Background: in a compact two-stage planetary drive for a robot worn at the hip, this part gathers the first stage's three planets and turns the second stage's sun.

It must
- hold three hardened 4 mm pins, 9 mm from the axis, on which planets of 11.6 mm outside diameter run below it;
- hold the second sun by a knurled shank of 6.06 mm diameter and 2.9 mm length, entering from above;
- fit between the first planets and the second, which are 3.2 mm apart, and turn inside ring teeth of 28 mm tip diameter;
- serve as the end face for both sets of planets. The upper ones sweep right round it, the lower ones travel with it;
- carry 2.4 N m, without a bearing of its own, in grease;
- be as light as possible. 80 are needed a year.

With 2.4 N m on three pins at 9 mm, each pin carries only 2.4 / (3 × 0.009) = 89 N. Aluminium is enough, so I turn the disc from 7075 and hard-anodise it, because planets rub on both faces.

It is 3 mm thick, which leaves 0.1 mm of float beside each set of planets. At 26.5 mm diameter it clears the ring's teeth by 0.75 mm, so it can float and let its planets centre it. The pin holes are reamed to 3.98 mm for a press fit, and the 6 mm bore takes the sun's knurl. All four are plugged while the disc is anodised: a coat of 0.03 mm would narrow them by about 0.03 mm, and the knurl must bite into bare metal.

Three pockets of 6 mm between the pins save mass. They are open only below and leave a 0.8 mm floor above, so the upper planets sweep over a face without pockets. The lower planets stay over their pins, and their tips pass the pockets' edges with 0.3 mm to spare.

The part in OpenSCAD (millimetres):

```openscad
// First carrier.

$fn = 96;

MODULE = 0.4;
SUN_TEETH = 18;
PLANET_TEETH = 27;
PLANETS = 3;
PLANET_R = MODULE * (SUN_TEETH + PLANET_TEETH) / 2;
PIN_D = 4;
TIGHT = 0.02;
SHANK_D = 6;
CARRIER_D = 26.5;
CARRIER_T = 3;
// they lighten the carrier between its pins
POCKET_R = 9.2;
POCKET_D = 6;
POCKET_FLOOR = 0.8;
eps = 0.01;

// The section of a plain ring with broken edges.
module band(inner_d, outer_d, low, high, edge = 0.2) {
    inner = inner_d / 2;
    outer = outer_d / 2;
    polygon([
        [inner + edge, low], [outer - edge, low],
        [outer, low + edge], [outer, high - edge],
        [outer - edge, high], [inner + edge, high],
        [inner, high - edge], [inner, low + edge]
    ]);
}

module polar(radius, count, start = 0) {
    for (k = [0 : count - 1])
        rotate([0, 0, start + k * 360 / count])
            translate([radius, 0, 0])
                children();
}

module carrier() {
    difference() {
        rotate_extrude()
            band(SHANK_D, CARRIER_D, 0, CARRIER_T, 0.3);
        polar(PLANET_R, PLANETS)
            translate([0, 0, -eps])
                cylinder(d = PIN_D - TIGHT, h = CARRIER_T + 2 * eps);
        polar(POCKET_R, PLANETS, 180 / PLANETS)
            translate([0, 0, -eps])
                cylinder(d = POCKET_D, h = CARRIER_T - POCKET_FLOOR + eps);
    }
}

carrier();
```
